Design a double-acting piston for a 12.7 mm anodised bore, working at up to 10.3 bar. It must travel 4.58 mm between two solid stops that are 12.78 mm apart: the bore floor in front and a flat plug behind.

Air enters through 0.6 mm side holes, centred 0.6 mm from the floor and 1.2 mm from the plug. Both must stay open when the piston is parked. The floor has a central opening 7.3 mm across, and a shallow vent reaching 6 mm from the axis.

The piston joins a 4.76 mm rod with an M3 stud, 4 mm long. The rod is already in the body, so the piston is fitted and tightened from the rear. No air may leak through the joint. The seal is a 10 × 1.5 mm O-ring, and low drag matters. Quantity: 1,500 yearly.

The stops and stroke fix the length: 12.78 − 4.58 = 8.2 mm. Both ends are stepped so the parked piston does not cover an air hole. The front boss is 10 mm across and 1.2 long. It lands outside the floor's opening, and the vent reaches past its edge. The rear stop is 4.8 mm across and 2.0 long.

I turn it from stainless 303, which machines cleanly and resists damp air. Groove, pilot and thread are cut in one chucking, so they share an axis. The body is 12.6 mm in diameter. A 10.05 mm groove squeezes the O-ring by 12%, enough to seal with little drag.

The M3 thread is blind, so air cannot pass through it. A 4.8 mm pilot centres the rod. Two 1.6 mm holes, 6.8 apart in the rear face, take a pin spanner.

The model, in FreeCAD:

```python
"""Piston. Screwed onto the rod from the rear"""

import FreeCAD as App
import Part
from FreeCAD import Vector
from math import radians, tan


class M3:
    d, drill, mouth = 3.0, 2.5, 3.3


EDGE, FINE_EDGE = 0.3, 0.2  # chamfers on outside edges and lead-ins
PISTON_D, PISTON_L = 12.6, 8.2
BOSS_D, BOSS_L = 10.0, 1.2  # lands on the bore's floor and leaves the front passage open
STOP_D, STOP_L = 4.8, 2.0  # lands on the bore plug and leaves the rear passage open
PISTON_GROOVE_D, PISTON_GROOVE_W, PISTON_GROOVE_Z = 10.05, 2.0, 3.5
PILOT_D, PILOT_L, PILOT_ANGLE = 4.8, 1.5, 60  # centres it on the rod; one cone countersinks pilot and thread
PISTON_THREAD, PISTON_DRILL = 4.75, 5.5  # M3, blind, so that no air passes the piston
SPANNER_D, SPANNER_DEPTH, SPANNER_PITCH = 1.6, 1.5, 6.8  # two holes for a pin spanner


def countersunk_hole(radius, mouth, depth, angle):
    """A countersunk hole, upwards from the origin."""
    sink = Part.makeCone(mouth, radius, (mouth - radius) / tan(radians(angle / 2)))
    return Part.makeCylinder(radius, depth).fuse(sink)


def tapped_hole(thread, depth, drilled, angle=90):
    """A countersunk, tapped blind hole, upwards from the origin."""
    hole = countersunk_hole(thread.d / 2, thread.mouth / 2, depth, angle)
    return hole.fuse(Part.makeCylinder(thread.drill / 2, drilled))


boss = Part.makeCylinder(BOSS_D / 2, BOSS_L)
body = Part.makeCylinder(PISTON_D / 2, PISTON_L - STOP_L - BOSS_L, Vector(0, 0, BOSS_L))
body = body.makeChamfer(EDGE, [e for e in body.Edges if isinstance(e.Curve, Part.Circle)])
stop = Part.makeCylinder(STOP_D / 2, STOP_L, Vector(0, 0, PISTON_L - STOP_L))
stop = stop.makeChamfer(FINE_EDGE, [e for e in stop.Edges if e.CenterOfMass.z > PISTON_L - 0.01])
piston = body.fuse(boss).fuse(stop)

groove_base = Vector(0, 0, PISTON_GROOVE_Z - PISTON_GROOVE_W / 2)
groove = Part.makeCylinder(PISTON_D, PISTON_GROOVE_W, groove_base)
groove = groove.cut(Part.makeCylinder(PISTON_GROOVE_D / 2, PISTON_GROOVE_W, groove_base))
piston = piston.cut(groove)

pilot_mouth = M3.mouth / 2 + PILOT_L * tan(radians(PILOT_ANGLE / 2))
piston = piston.cut(countersunk_hole(PILOT_D / 2, pilot_mouth, PILOT_L, PILOT_ANGLE))
thread_hole = tapped_hole(M3, PISTON_THREAD, PISTON_DRILL, PILOT_ANGLE)
piston = piston.cut(thread_hole.translated(Vector(0, 0, PILOT_L)))

for x in (-SPANNER_PITCH / 2, SPANNER_PITCH / 2):
    base = Vector(x, 0, PISTON_L - STOP_L - SPANNER_DEPTH)
    piston = piston.cut(Part.makeCylinder(SPANNER_D / 2, SPANNER_DEPTH, base))

result = piston.removeSplitter()
Part.show(result)
```
